This ring closes one end of a robot's shoulder drum and holds the reducer that swings the arm.

- Datum: the face on which the reducer's flange sits. Depths run into the drum.
- Reducer: body 276 mm, flange 325 mm, sixteen M12 screws on 300 mm that reach 19 mm deep.
- Drum: steel, 324 mm outside. It begins at 35 mm and is bored to 298 mm for its first 5 mm.
- A 5 mm gauge pin must find the axis's zero on the rim, 10 mm deep and midway between two screws.
- Torque: 12,250 N m peak, reversing. The reducer must run true to a motor at the drum's other end.
- 150 a year, painted outside.

The reducer has to line up with a motor seated elsewhere in the drum, and welding would spoil a finished bore. So the ring is turned from S355 with stock on bore and face, and both are cut once it is welded in.

The 324 mm rim matches the drum. With the 276 mm bore, the screw circle falls in the middle of the wall, and 6 mm of steel stays on each side of every thread.

The torque puts 12,250 / 0.15 / 16 = 5.1 kN on each screw, which friction under a tight M12 can carry. Threads are 22 mm deep and blind: the drill stops more than 4 mm short of the back at 35 mm thickness.

A 4 mm spigot of 297.6 mm centres the ring in the drum for welding. The zero hole is 5 mm wide and 6 deep.

CAD program (CadQuery, mm):

```python
"""Drum ring. z = 0 is the shoulder that meets the drum's end. The reducer's face, from which the brief measures, is at z = 35, and depths run toward -z."""

import cadquery as cq

MARK, MARK_DEEP, MARK_IN = 5, 6, 10  # one pin hole in this ring and one in the arm that turns before it: a two-pin gauge sets them in line to find the encoder's zero again
FIT = 0.04
WELD_GAP = 0.4
PIPE_STEP = 2
REDUCER_BODY = 276
CASE_SCREW, CASE_PITCH = 12, 1.75
CASE_CIRCLE, CASE_COUNT, CASE_START = 300, 16, 11.25
DRUM = 324
DRUM_WALL = 15
DRUM_RING = 35
DRUM_SPIGOT = 4
DRUM_SEAT = DRUM - 2 * (DRUM_WALL - PIPE_STEP)
DRUM_MARK = (-DRUM / 2, 0, DRUM_RING - MARK_IN)
CASE_DEEP = 22


def tapped(screw, pitch, depth):
    """A blind thread, drilled three pitches deeper."""
    core, drilled = (screw - pitch) / 2, depth + 3 * pitch
    return (
        cq.Workplane("XZ")
        .polyline([
            (0, 0), (screw / 2, 0), (screw / 2, -depth),
            (core, -depth), (core, -drilled), (0, -drilled - 0.6 * core),
        ])
        .close()
        .revolve(360, (0, 0), (0, 1))
        .val()
    )


bore, spigot, rim = (REDUCER_BODY + FIT) / 2, (DRUM_SEAT - WELD_GAP) / 2, DRUM / 2

# half section, with its corners broken by 1
ring = (
    cq.Workplane("XZ")
    .polyline([
        (bore, 1 - DRUM_SPIGOT), (bore + 1, -DRUM_SPIGOT),
        (spigot - 1, -DRUM_SPIGOT), (spigot, 1 - DRUM_SPIGOT),
        (spigot, 0),
        (rim - 1, 0), (rim, 1),
        (rim, DRUM_RING - 1), (rim - 1, DRUM_RING),
        (bore + 1, DRUM_RING), (bore, DRUM_RING - 1),
    ])
    .close()
    .revolve(360, (0, 0), (0, 1))
)

case_hole = tapped(CASE_SCREW, CASE_PITCH, CASE_DEEP)
case_holes = (
    cq.Workplane("XY", origin=(0, 0, DRUM_RING))
    .polarArray(CASE_CIRCLE / 2, CASE_START, 360, CASE_COUNT)
    .eachpoint(lambda loc: case_hole.moved(loc), True)
)

# the zero mark runs in from the rim, toward the axis
zero_mark = (
    cq.Workplane("XZ", origin=DRUM_MARK)
    .polyline([(0, 0), (0, MARK / 2), (MARK_DEEP, MARK / 2), (MARK_DEEP + 0.3 * MARK, 0)])
    .close()
    .revolve(360, (0, 0), (1, 0))
)

result = ring.cut(case_holes).cut(zero_mark)
```
